A hardened pin, 2 mm across, carries two gears in a servo. A bush in the cover holds its upper end sideways. Its lower end must stand firmly in a deck of glass-filled nylon, and this part makes the link. Call the deck's top face z = 0. The seat in the deck is 4.97 mm across and reaches down to z = −1.8, where a ledge with a 3.6 mm hole stops the part. A lead-in widens the seat's top 0.3 mm, to 5.27 mm at the deck's face. The pin starts at that ledge, is pushed in from above and must not turn or lift afterwards.

The lower gear, of steel, has a 2.02 mm bore and turns on the pin at up to 3,360 rpm. Its underside runs at z = +0.2 and needs a face to rest on, clear of the deck. With the motor stalled the pin pushes sideways here with about 200 N. The room is greased, at −20 to 60 °C. We make 50,000 a year.

Of the seat's 1.8 mm, its lead-in takes 0.3 and the chamfer at the lower end 0.2, which leaves 1.3 mm to bear. Pressed straight into nylon, the pin would load it with 200 / (2 x 1.3) = 77 MPa. A sleeve 5 mm across brings that down to 200 / (5 x 1.3) = 31 MPa, so the part is mostly a load spreader.

It is turned from brass C360, which cuts cleanly at this size and makes a good running face for a greased steel gear. The length is 2 mm: 1.8 in the seat and 0.2 proud, which puts the upper face just where the gear has to run.

A smooth outside, 5 mm across, would have 0.03 mm of press in its seat. That wouldn't surely hold it: a moulded seat of this size can come out 0.05 mm wide, which would leave the bush 0.02 mm loose, and nylon creeps besides. So the outside has a straight knurl of 0.3 mm pitch, rolled on a 5 mm blank to 5.15 mm over the crests. They bite (5.15 − 4.97) / 2 = 0.09 mm into the nylon all round, and still (5.15 − 5.02) / 2 = 0.065 mm in that wide seat. The nylon that they push aside goes into the grooves, so the load still spreads round the sleeve. The bore is 1.98 mm, 0.02 under the pin, so the pin holds by its own press fit. Chamfers of 0.2 mm outside and 0.3 mm in the bore lead both fits in. They are the same at both ends, so the bush can't be put in the wrong way up.

CAD program (CadQuery, mm):

```python
"""Deck bush. Here z = 0 is its lower end, which sits 1.8 mm below the deck's top face."""

import cadquery as cq

LEAD_IN = 0.3
CENTRE_PIN_D = 2
PIN_PRESS = 0.02
DECK_BUSH = (5, 2, CENTRE_PIN_D - PIN_PRESS)  # d, length, bore
BUSH_CHAMFER = 0.2
KNURL_RIDGES, KNURL_DEPTH = 52, 0.15  # rolled on a blank of the bush's diameter: half of the depth rises above it, half sinks below


def bore(d, start, end, lead_ins=(LEAD_IN, LEAD_IN)):
    """A hole along z with a chamfer at each end."""
    r, (first, last) = d / 2, lead_ins
    return (
        cq.Workplane("XZ")
        .polyline([(0, start), (r + first, start), (r, start + first), (r, end - last), (r + last, end), (0, end)])
        .close()
        .revolve(360, (0, 0, 0), (0, 1, 0))
    )


bush_d, bush_length, bush_bore = DECK_BUSH
crest_r = (bush_d + KNURL_DEPTH) / 2

sleeve = cq.Workplane("XY").circle(crest_r).extrude(bush_length).edges("%CIRCLE").chamfer(BUSH_CHAMFER)

# The straight knurl's 90 degree grooves, with a crest on +x. It keeps the bush from turning or lifting in its seat
grooves = (
    cq.Workplane("XY")
    .polarArray(crest_r, 180 / KNURL_RIDGES, 360, KNURL_RIDGES)
    .polygon(4, 2 * KNURL_DEPTH)
    .extrude(bush_length)
)

result = sleeve.cut(grooves).cut(bore(bush_bore, 0, bush_length))
```
